Lid stops on our desk work by a rod that slides until its tail fetches up. The upper end turns on a shoulder rivet in the lid's bracket; the shoulder is 6 mm across and 3 mm long. The rod then passes through a swivel block, 12 mm thick along the rod, with a 6.6 mm bore.

Measured from the rivet's axis, the swivel's centre is 22 mm away with the lid shut and 84 mm away with it open. Open, the stop is reached: a 4 mm buffer, a 1.6 mm washer and an M6 lock nut on the tail press against the swivel's far face. The nut needs 9 mm of rod, and turning it sets the lid's angle. Tension is 1,630 N when someone leans on the lid, and about 2,500 N for a push at one corner. It is in plain view. 8,000 a year.

Wire does nearly all of this as it comes: 6 mm mild steel, which slides in the 6.6 mm bore and takes an M6 thread on its tail. Adding swivel half, buffer, washer and nut to the 84 mm reach gives 104.6 mm from eye to tail.

The eye is hammered out of the wire itself, so there is no weld. It is 11.8 mm wide and 2.4 mm thick, which leaves 0.6 mm of side play on the 3 mm shoulder, and its hole is 6.3 mm. A taper 7.2 mm long leads from flat to round.

The weakest section is beside the hole: (11.8 - 6.3) x 2.4 = 13 mm². That gives 124 MPa at 1,630 N and 191 MPa at 2,500 N, under the 235 MPa yield. The eye's end is milled round and the rod is chrome plated.

The part in CadQuery (millimetres):

```python
"""Stay rod. Wire with a hammered eye at the origin and an M6 tail toward -z."""

import cadquery as cq

HEIGHT = 800
BOARD = 18
GAP = 1
STRIP_W = 98
OPEN = 92  # degrees
HINGE_X = STRIP_W + GAP / 2
SWIVEL_AT = (153, 755)
EAR_X = 35
EAR_H = 16
STAY_D = 6
EYE_L = 14
EYE_HOLE = 6.3
EYE_END = 7.5
EYE_R = 5.5
EYE_W, EYE_T = 1.96 * STAY_D, 0.4 * STAY_D  # as hammered flat
SWIVEL_W = 12
BUFFER_T = 4
WASHER_T = 1.6
NUT_GRIP = 9
DOWN = cq.Location((0, 0, 0), (1, 0, 0), 180)
LID = cq.Location((HINGE_X, 0, HEIGHT), (0, 1, 0), -OPEN)
UNDER_LID = LID * cq.Location((0, 0, -BOARD)) * DOWN


def reach(foot, lid_x, lid_z):
    """Distance from the swivel's centre, at foot, to the rivet's axis under the open lid."""
    head = (UNDER_LID * cq.Location((lid_x, 0, lid_z))).toTuple()[0]
    return (cq.Vector(head) - cq.Vector(foot[0], 0, foot[1])).Length


STAY_REACH = reach(SWIVEL_AT, EAR_X, EAR_H)
STAY_L = STAY_REACH + SWIVEL_W / 2 + BUFFER_T + WASHER_T + NUT_GRIP  # from the eye to the tail

flat_end = EYE_END - EYE_L
round_end = flat_end - 1.2 * STAY_D

neck = (
    cq.Workplane("XY", origin=(0, 0, flat_end))
    .rect(EYE_W, EYE_T)
    .workplane(offset=round_end - flat_end)
    .circle(STAY_D / 2)
    .loft()
)
eye = (
    cq.Workplane("XY", origin=(0, 0, flat_end))
    .rect(EYE_W, EYE_T)
    .extrude(EYE_L)
    .edges("|Y")
    .edges(">Z")
    .fillet(EYE_R)
)
tail = (
    cq.Workplane("XY", origin=(0, 0, -STAY_L))
    .circle(STAY_D / 2)
    .extrude(STAY_L + round_end)
)
hole = cq.Workplane("XZ").circle(EYE_HOLE / 2).extrude(STAY_D, both=True)

result = neck.union(eye).union(tail).cut(hole)
```
